The fixed beam of a fast linear axis, 1,272 mm long and at most 160 wide, carries two ball rails inside it while a carriage runs through its open top. Heights count from the underside and widths from the centre plane: the rails, 15 wide and tapped M5 from below every 60 mm, sit at height 27 and ±35.5, with a 15 x 6 steel strip between screw heads and beam; blocks and wings sweep ±52.5 from 31 to 63.5, a keel ±18.5 reaches down to 26, a neck ±21.5 rises to 74 and widens to ±28 above, and a 50 mm belt lies with its tooth tips at 75. Frame nuts (DIN 508 size 8) sit below at ±58, flat M5 switch nuts (10 x 4) at the sides, and end blocks press on both ends with 5,000 N; 200 are needed a year.

A long constant section with slots, ledges and chambers suits extrusion in 6063-T6, and one die pays at 200 a year. The section is 140 x 85.

The top slot is 58 wide, with ledges 47 apart below it. The neck clears them by 2 mm a side, and the belt overlaps each by 1.5 mm, which covers the opening but does not seal it: between belt and ledge, 2 mm stay open under the teeth and 4.5 mm between them. The lips overhang the rails, so the rail screws enter from below through 10 mm counterbores, 13.5 deep, up to the strips.

An extruded surface is not true enough for ball rails. Both seats are milled down to 27 through the slot, which leaves a 1.5 mm shoulder outboard of each. One rail lies against its shoulder; the other has 0.3 mm of clearance, so that the carriage can align it.

Chambers lighten floor and walls. Four screw channels are part of the section and need only tapping, M8 and 20 deep. Two reamed 4 mm holes in each end locate the end blocks.

The part in CadQuery (millimetres):

```python
"""Profile."""

import cadquery as cq

TAP_DRILL = {3: 2.5, 4: 3.3, 5: 4.2, 6: 5.0, 8: 6.8}
LEAD_IN = 0.5
EDGE_BREAK = 0.3


class Holes:
    """A pattern of equal holes in one face. Depths count from that face."""

    def __init__(self, at, d, depth, sink=0, sunk=0):
        self.at = at
        self.d = d
        self.depth = depth
        self.sink = sink  # counterbore: diameter
        self.sunk = sunk  # counterbore: depth

    @property
    def mouth(self):
        return self.d + 2 * (LEAD_IN if self.d >= 6 else EDGE_BREAK)


def pair(x, y):
    return [(-x, y), (x, y)]


def row(pitch, count):
    return [pitch * (k - (count - 1) / 2) for k in range(count)]


def mirrored(half):
    """A closed outline from its right half."""
    return half + [(-x, y) for x, y in reversed(half) if x]


WIDTH = 140
HALF = WIDTH / 2
CARRIAGE_L = 308
STROKE = 420  # between the limit switches; cut to order, and the shortest that reaches 5 m/s at 60 m/s2
OVERRUN = 250  # beyond each switch: with 8 ms to react, the drive stops 12 kg from 5 m/s, 25 kg from 4.5 and 50 kg from 3.6
TRAVEL = STROKE + 2 * OVERRUN
BUFFER_H = 25
BUFFER_SUNK = 3
BUFFER_OUT = BUFFER_H - BUFFER_SUNK  # how far the rubber buffer on each end block stands out, and so the gap it leaves to the carriage; a finger needs 25, and the rubber gives besides, so the axis still has to run behind the machine's guard
PROFILE_L = CARRIAGE_L + TRAVEL + 2 * BUFFER_OUT
PROFILE_H = 85
RAIL_Y = 35.5
RAIL_Z = 27
RAIL_W = 15
RAIL_L = PROFILE_L - 2
RAIL_PITCH = 60
RAIL_SCREWS = RAIL_L // RAIL_PITCH
RAIL_SCREW_X = row(RAIL_PITCH, RAIL_SCREWS)  # from below, since the lips overhang the rails
SEAT_Y, SEAT_SHOULDER_W, SEAT_SHOULDER_H = RAIL_Y + RAIL_W / 2, 2.5, 1.5
RAIL_FLOAT = 0.3  # the near rail lies against its shoulder; the far one is clear of its own, and the carriage aligns it
STRIP_H = 6
STRIP_TOP = 19.5
SIDE_SLOT_Z, BAND_W, BAND_DEPTH = 73, 17, 1  # the side slot lies in a sunk band, which aligns the switch brackets
SLOT_Y, SLOT_MOUTH, SLOT_W, SLOT_LIP, SLOT_H = 58, 8, 14.5, 4.5, 7
SLOT_TOP = SLOT_LIP + SLOT_H
SLOT_SIDE = [(SLOT_MOUTH / 2, 0), (SLOT_MOUTH / 2, SLOT_LIP), (SLOT_W / 2, SLOT_LIP), (SLOT_W / 2, SLOT_TOP),
             (SLOT_MOUTH / 2, SLOT_TOP), (SLOT_MOUTH / 2, SLOT_TOP + 1)]
PORTS = pair(45, 8) + pair(46, 77.5)  # screw channels for the end blocks; their slits are narrowed to take a tap
PROFILE_OUTLINE = [
    *[(SLOT_Y - y, z) for y, z in mirrored(SLOT_SIDE)], (HALF - 0.5, 0), (HALF, 0.5),
    (HALF, 13.5), (67.5, 13.5), (67.5, 16), (HALF, 20.5),  # groove for mounting clamps
    (HALF, SIDE_SLOT_Z - BAND_W / 2 - BAND_DEPTH), (HALF - BAND_DEPTH, SIDE_SLOT_Z - BAND_W / 2),
    (HALF - BAND_DEPTH, SIDE_SLOT_Z - 2.6), (66.7, SIDE_SLOT_Z - 2.6), (66.7, SIDE_SLOT_Z - 5.3),  # slot for flat M5 slot nuts, 10 x 4
    (62.2, SIDE_SLOT_Z - 5.3), (62.2, SIDE_SLOT_Z - 3), (61.2, SIDE_SLOT_Z - 2),
    (61.2, SIDE_SLOT_Z + 2), (62.2, SIDE_SLOT_Z + 3), (62.2, SIDE_SLOT_Z + 5.3),
    (66.7, SIDE_SLOT_Z + 5.3), (66.7, SIDE_SLOT_Z + 2.6), (HALF - BAND_DEPTH, SIDE_SLOT_Z + 2.6),
    (HALF - BAND_DEPTH, SIDE_SLOT_Z + BAND_W / 2), (HALF, SIDE_SLOT_Z + BAND_W / 2 + BAND_DEPTH),
    (HALF, PROFILE_H - 1), (HALF - 1, PROFILE_H),
    (29.5, PROFILE_H), (29, PROFILE_H - 0.5), (29, 73), (23.5, 73), (23.5, 69),  # belt slot and its ledge
    (27, 69), (27, 66.5), (31, 66.5), (31, 68), (39.5, 68), (41, 64.5), (43.5, 64.5), (43, 67),  # ribs under the lip
    (56.5, 67), (55.5, 65), (55.5, 51.5), (57.5, 51.5), (58.5, 52.5), (59.3, 46),  # inside of the wall
    (58.5, 38.5), (57, 40), (55.5, 40), (55.5, 25), (56.5, 23.5),
    (SEAT_Y + SEAT_SHOULDER_W, 23.5), (SEAT_Y + SEAT_SHOULDER_W, RAIL_Z + SEAT_SHOULDER_H),  # rail seat, as extruded
    (25.5, RAIL_Z + SEAT_SHOULDER_H), (25.5, 23),
]
FLOOR_CHAMBER = [(26.5, 4), (26.5, 10.5), (18.5, 19)]
CHAMBERS = [  # corner radius, outline
    (0.6, [(27.7, 13), (31, 13), (31, 4), (37, 4), (37, 13), (43.7, 13), (43.7, 3.6), (46.3, 3.6), (46.3, 13),
           (48, 15), (48, 18), (43.3, 18), (43.3, STRIP_TOP), (39.8, STRIP_TOP), (39, 20.5), (32, 20.5), (31.2, STRIP_TOP),
           (27.7, STRIP_TOP)]),
    (1.5, [(51.5, 15), (63.2, 15), (59.3, 20.5), (51.5, 20.5)]),
    (1.5, [(60.2, 26.5), (63.5, 23), (66, 23.5), (66, 36), (60.2, 36)]),
    (1.8, [(62.5, 40), (67, 40), (67, 52), (62.5, 52)]),
    (1.5, [(60, 56), (67, 56), (67, 63.5), (60, 63.5)]),
    (0.8, [(36, 73.5), (37.5, 73.5), (41.2, 76.3), (50.8, 76.3), (54.5, 73.5), (57.5, 73.5),
           (57.5, 81.5), (54.5, 81.5), (50.8, 78.7), (41.2, 78.7), (37.5, 81.5), (36, 81.5)]),
]
PORT_THREADS = Holes(PORTS, 8, 20)
PROFILE_DOWELS = Holes(pair(61, 81.5), 4, 6.2)
PROFILE_UNDERSIDE = Holes([(x, y) for y in (-RAIL_Y, RAIL_Y) for x in RAIL_SCREW_X],
                          5.8, RAIL_Z, 10, STRIP_TOP - STRIP_H)
PROFILE_ENDS = [cq.Plane((way * PROFILE_L / 2, 0, 0), (0, way, 0), (way, 0, 0)) for way in (1, -1)]
BELOW = cq.Plane((0, 0, 0), (1, 0, 0), (0, 0, -1))


def drill(body, face, *patterns):
    """Cuts hole patterns into a face of the body. Tapped and reamed mouths are chamfered."""
    for h in patterns:
        points = body.copyWorkplane(cq.Workplane(face)).pushPoints(h.at)
        if h.sink:
            body = points.cboreHole(h.d, h.sink, h.sunk, h.depth)
        else:
            body = points.cskHole(h.d, h.mouth, 90, h.depth)
    return body


def outline(corners):
    return cq.Wire.makePolygon([cq.Vector(y, z) for y, z in corners], close=True)


def profile_section():
    section = cq.Sketch().face(outline(mirrored(PROFILE_OUTLINE)))
    left = [(radius, [(-y, z) for y, z in reversed(corners)]) for radius, corners in CHAMBERS]
    for radius, corners in [(1.5, mirrored(FLOOR_CHAMBER)), *CHAMBERS, *left]:
        chamber = outline(corners)
        section = section.face(chamber.fillet2D(radius, chamber.Vertices()), mode="s")
    return section.push(PORTS).circle(TAP_DRILL[PORT_THREADS.d] / 2, mode="s").reset()


profile = cq.Workplane("YZ").placeSketch(profile_section()).extrude(PROFILE_L / 2, both=True)
profile = profile.cut(
    cq.Workplane("XY", origin=(0, RAIL_FLOAT / 2, RAIL_Z))
    .box(PROFILE_L, 2 * SEAT_Y + RAIL_FLOAT, SEAT_SHOULDER_H, centered=(True, True, False))
)
profile = drill(profile, BELOW, PROFILE_UNDERSIDE)
for end in PROFILE_ENDS:
    profile = drill(profile, end, PORT_THREADS, PROFILE_DOWELS)

result = profile
```
